Design the insulating former on which a motor coil is wound, and with which it later slides onto a steel tooth.

- The tooth is 8 × 8 mm with sharp edges. Being a stack of sheets, it may measure up to 8.35 mm across the stack.
- Glue must be able to fill the space between tooth and former.
- The coil is 13.6 mm high and needs support over its full height.
- A 0.25 mm aramid paper washer that grips the tooth covers each end of the coil. The motor is then potted in epoxy under vacuum.
- Teeth stand at 20 mm pitch, so thickness here is taken from the copper. Stay within 9.2 mm outside.
- Flat wire is bent round the outside corners.
- The insulation to the tooth passes a 1.5 kV flash test with the winding at up to 100 °C.
- Yearly need: 12,000.

Aramid paper wound on a mandrel gives a closed, even wall and needs no mould. The wall is 0.25 mm, so the flash test puts 1.5 / 0.25 = 6 kV/mm across it, which aramid paper withstands.

The bore is 8.4 mm square. It passes a stack at its 8.35 mm limit and leaves 0.2 mm of glue on each side of a nominal tooth. Inside corners of 0.25 mm still clear the tooth's sharp edges.

The outside is then 8.9 mm square with 0.5 mm corners, which give the wire a small radius to bend round. The length equals the coil's height, 13.6 mm, so no turn lies against bare steel and nothing stands out beyond the winding. At each end, though, the way from the last turn to a nominal tooth is only 0.25 + 0.2 = 0.45 mm, too little to rely on in air at 1.5 kV. The washers and the potting resin complete the insulation there, so the flash test comes after potting.

The model, in build123d:

```python
"""Tooth sleeve."""

from build123d import *

STACK = 8
TOOTH_W = 8
PAPER = 0.25  # slot insulation
TOOTH_PLAY, SLEEVE_R = 0.2, 0.25  # the sleeves' glue line; they pass a stack that is 0.35 too thick
BORE_W, BORE_L = STACK + 2 * TOOTH_PLAY, TOOTH_W + 2 * TOOTH_PLAY
EYE_W, EYE_L, EYE_R = BORE_W + 2 * PAPER, BORE_L + 2 * PAPER, SLEEVE_R + PAPER
COIL_H = 13.6  # a layer with its climb of one wire takes 13.35

with BuildPart() as sleeve:
    with BuildSketch():
        RectangleRounded(EYE_W, EYE_L, EYE_R)
        RectangleRounded(BORE_W, BORE_L, SLEEVE_R, mode=Mode.SUBTRACT)
    extrude(amount=COIL_H)

result = sleeve.part
```
